A control cabinet of welded 2 mm steel sheet stands on the steel deck of a robot station. This part closes it below and fixes it to the deck. Datum: the inner face of the cabinet's rear sheet, at mid-width.

- Inside of the cabinet: 577.5 mm long, sides at y ±176; the two far corners have a 28 mm radius.
- The deck has M8 threads at x 139.5 and 459.5, y −110 and 60. The M8 x 12 screws are driven from inside, through the door.
- An earth terminal is screwed to bare metal on the deck itself at x 299.5, y −60. It reaches 20 mm from its screw, in any direction.
- Somebody may lean on the cabinet's top edge, 800 mm up, with 300 N.
- 300 a year.

The floor lies flat on the deck, so it carries no weight in bending. What loads it is a push at the top: 300 N x 0.8 m = 240 N m, which lifts at the screws. With the cabinet tilting about its far side, the worst screw takes about 470 N.

I make it of 3 mm DC01, a little thicker than the walls, as the screw heads pull on it directly. It leaves 9 mm of an M8 x 12 screw for the deck. The same steel as the walls makes the weld round the edge simple.

The blank is 577.5 x 352 mm, to fit between the walls. Its two far corners have a 30 mm radius, slightly more than the walls', so they cannot foul the bend and the weld fills the difference. Four 9 mm holes take the screws. A 50 mm hole leaves 5 mm round the earth terminal, so it sits on the deck and not on the painted floor.

CAD program (build123d, mm):

```python
"""Cabinet floor. The datum, the inner face of the rear sheet, lies at x = 280.5 here; z = 0 is the underside, on the deck."""

from build123d import *

CLEARANCE = {3: 3.4, 4: 4.5, 5: 5.5, 6: 6.6, 8: 9, 12: 13.5, 16: 17.5}
CAB_L = 860
CAB_W = 356
SHEET = 2
SEAM_X, SEAM_GAP = 278, 1
CAB_X = SEAM_X + SEAM_GAP / 2
CORNER_R = 30
FLOOR_T = 3
FLOOR_SCREWS = [(x, y) for x in (420, 740) for y in (-110, 60)]
DECK_EARTH = (580, -60)
DECK_EARTH_HOLE = 50

with BuildPart() as floor:
    with BuildSketch() as plan:
        with Locations((CAB_X + SHEET, 0)):
            Rectangle(CAB_L - CAB_X - 2 * SHEET, CAB_W - 2 * SHEET, align=(Align.MIN, Align.CENTER))
        fillet(plan.vertices().group_by(Axis.X)[-1], CORNER_R)
        with Locations(*FLOOR_SCREWS):
            Circle(CLEARANCE[8] / 2, mode=Mode.SUBTRACT)
        with Locations(DECK_EARTH):
            Circle(DECK_EARTH_HOLE / 2, mode=Mode.SUBTRACT)
    extrude(amount=FLOOR_T)

result = floor.part
```
